Between the forearm and the palm of our robot hand there is one level part; please design it. Datum is the turning axis, x to the right, y to the rear.

It joins two upright 4 mm walls, with inner faces at y = -29 and y = 36; they can be cut to suit. The palm, 4 mm thick, stands on top from y = -1 to 3, with 9 mm tabs at x = ±16 and M2.5 screws from below at x = ±26.5. M2.5 screws at (±21, 20.5) clamp a metal ear underneath to a rib on top.

Four finger rods, up to 2.5 mm thick, pass at about y = 24, at x = -31, -11, 12.5 and 32.5. They sway about a millimetre and arrive from the rear, already attached to their fingers. The rod at x = -31 carries a lock nut, 4.6 mm across its corners, which rises 1.4 mm into this part's thickness when the finger closes. Each pushes with up to 65 N. A lead with a 10 x 5.5 mm plug rises near (32, -16). 400 a year.

Because the rods arrive from behind with their fingers on, holes won't do. Each rod gets a notch open to the rear edge, 7 mm wide and ending at y = 20, which leaves over 2 mm on each side of a rod for the sway. The lock nut at x = -31 is 0.6 mm off the notch's middle when it rises, so 3.5 - 2.3 - 0.6 = 0.6 mm is left beside it: little, but it clears.

When all four fingers are blocked, 4 x 65 = 260 N tries to part the ears from the ribs, about 130 N per screw. This plate lies clamped between them, so the force passes through it at the screws and doesn't bend it. That allows 4 mm acrylic, laser-cut.

Four tabs enter the front wall and two the rear. Between the front tabs are three slots for M2.5 nuts, so the front wall can be screwed on first. The rear tabs at x = ±21.5 stand between the rod notches.

The palm's tabs drop into slots of 9.3 x 4.3 mm. An opening of 6.5 x 12 mm lets the lead through with its plug on.

The model, in CadQuery:

```python
"""Wrist plate."""

import math
import cadquery as cq

HEAVY = 5
THICK = 4
SLOT_PLAY, TAB_LEAD = 0.3, 0.5  # of a tab in its slot; the chamfer of its corners
CLEAR = {2: 2.4, 2.5: 2.9, 3: 3.6, 4: 4.3}
NUT = {2: (4, 1.6), 2.5: (5, 2), 3: (5.5, 2.4)}  # ISO 4032: across flats, high
BALL_WASHER = (2.7, 8, 0.8)
T_SLOT_NUT, T_SLOT_DEPTH = 3, 6.8  # from the plate's edge to the nut, and to the end of the screw's slot
FOOT_H = 8
LOW_POST, LONG_POST, SHORT_POST, FOREARM_POST = 10, 30, 12, 10
BEARING_W = 10
Z_DECK = FOOT_H + HEAVY
Z_SERVO_TIER = Z_DECK + LOW_POST + LONG_POST
Z_BEARING_TIER = Z_SERVO_TIER + HEAVY + SHORT_POST
Z_BEARING = Z_BEARING_TIER + HEAVY
Z_RING = Z_BEARING + BEARING_W
SAVER_FACE = 9.5
FINGER_HORN = dict(crank=7, swing=66.5)  # swing: from open to closed
BUS_H = 41
Z_FOREARM = Z_RING + HEAVY + FOREARM_POST + THICK / 2
FOREARM_HALF = 34
FOREARM_H = 101
FRONT_Y = -29  # inner face of the front plate
CROSS_POST, CROSS_SPACER = 50, 15
REAR_Y = FRONT_Y + CROSS_POST + CROSS_SPACER
FRONT_TABS, FRONT_TAB_W, FRONT_SCREWS = (-23.25, -7.75, 7.75, 23.25), 8.5, (-15.5, 0, 15.5)
REAR_TABS, REAR_TAB_W = (-21.5, 21.5), 9  # posts between the two walls hold the rear one on them
WRIST_SIDE = [(FOREARM_HALF, FRONT_Y), (41, -20), (41, 26), (39, REAR_Y)]
ROD_NOTCH_W, ROD_NOTCH_Y = 7, 23.5  # open to the rear
THUMB_LEAD_SLOT, PLUG_PASS = (32, -16), (6.5, 12)
EAR_Y = 20.5
Z_PALM = Z_FOREARM + FOREARM_H + THICK / 2
PALM_Y = -1  # front face
PALM_TABS, PALM_TAB_W, PALM_SCREWS = (-16, 16), 9, (-26.5, 26.5)
RIB_X = 21
KNUCKLE_Y = 14
FINGERS = {  # knuckle, fan, side of the rod; servo shaft
    "index": dict(knuckle=(-31.5, 61), fan=-6, side=-1, shaft=(-23, 81)),
    "middle": dict(knuckle=(-10.7, 77), fan=-2, side=-1, shaft=(-3, 70.5)),
    "ring": dict(knuckle=(10.7, 69), fan=2, side=1, shaft=(3, 31.5)),
    "little": dict(knuckle=(30.5, 54), fan=6, side=1, shaft=(23, 42.5)),
}
FINGER = dict(lever=(9.5, -5.5))
BALL_FOOT = 3


def polar(r, degrees, centre=(0, 0)):
    return (centre[0] + r * math.cos(math.radians(degrees)), centre[1] + r * math.sin(math.radians(degrees)))


def both_sides(right):
    """A symmetric outline from its right half."""
    return right + [(-x, y) for x, y in reversed(right)]


RIBS = (-RIB_X, RIB_X)
EAR_SCREWS = [(x, EAR_Y) for x in RIBS]


def digit_frame(knuckle, y, fan):
    across = polar(1, -fan)
    return cq.Plane(origin=(knuckle[0], y, Z_PALM + knuckle[1]), xDir=(0, 1, 0), normal=(across[0], 0, across[1]))


def shaft_frame(shaft, y, z, way, angle):
    """On a servo's axis, which points along way * y; x lies at that angle as seen from the front."""
    x = polar(1, angle)
    return cq.Plane(origin=(shaft[0], y, z + shaft[1]), xDir=(x[0], 0, x[1]), normal=(0, way, 0))


def rod_x(name, z):
    """Where a finger's rod passes the height z."""
    f = FINGERS[name]
    horn = shaft_frame(f["shaft"], FRONT_Y + BUS_H + SAVER_FACE, Z_FOREARM, 1, 90 - f["side"] * (90 + FINGER_HORN["swing"] / 2))
    start = horn.toWorldCoords((FINGER_HORN["crank"], 0, BALL_FOOT))
    lever = digit_frame(f["knuckle"], KNUCKLE_Y, f["fan"])
    end = lever.toWorldCoords((*FINGER["lever"], f["side"] * (THICK / 2 + BALL_WASHER[2] + BALL_FOOT)))
    span = end - start
    return round(2 * (start.x + span.x * (z - start.z) / span.z)) / 2


def tabs(places, wide):
    """Tabs across a plate's edge, with a lead-in."""
    return cq.Workplane("XY").pushPoints(places).rect(wide, 2 * THICK).extrude(THICK).edges("|Z").chamfer(TAB_LEAD)


# a level plate of the forearm, with tabs toward both walls
plate = (
    cq.Workplane("XY")
    .polyline(both_sides(WRIST_SIDE))
    .close()
    .extrude(THICK)
    .edges("|Z")
    .fillet(1)
    .union(tabs([(x, FRONT_Y) for x in FRONT_TABS], FRONT_TAB_W))
    .union(tabs([(x, REAR_Y) for x in REAR_TABS], REAR_TAB_W))
)

# slots toward the front for the screws and their nuts
flats, high = NUT[2.5]
nut_w, nut_h = flats + 0.1, max(high + SLOT_PLAY, 0.7 * THICK + 0.05)
plate = (
    plate.pushPoints([(x, FRONT_Y) for x in FRONT_SCREWS])
    .slot2D(2 * T_SLOT_DEPTH, max(2.5 + 0.2, 0.7 * THICK + 0.1), 90)
    .cutThruAll()
    .pushPoints([(x, FRONT_Y + T_SLOT_NUT + nut_h / 2) for x in FRONT_SCREWS])
    .rect(nut_w, nut_h)
    .cutThruAll()
)

# the palm's tabs and screws, and the finger rods
plate = (
    plate.pushPoints([(x, PALM_Y + THICK / 2) for x in PALM_TABS])
    .rect(PALM_TAB_W + SLOT_PLAY, THICK + SLOT_PLAY)
    .cutThruAll()
    .pushPoints([(x, PALM_Y + THICK / 2) for x in PALM_SCREWS] + EAR_SCREWS)
    .circle(CLEAR[2.5] / 2)
    .cutThruAll()
    .pushPoints([(rod_x(name, Z_PALM - THICK), REAR_Y) for name in FINGERS])
    .slot2D(2 * (REAR_Y - ROD_NOTCH_Y) + ROD_NOTCH_W, ROD_NOTCH_W, 90)
    .cutThruAll()
)

thumb_lead = cq.Workplane("XY").center(*THUMB_LEAD_SLOT).rect(*PLUG_PASS).extrude(THICK).edges("|Z").fillet(1.5)

result = plate.cut(thumb_lead)
```
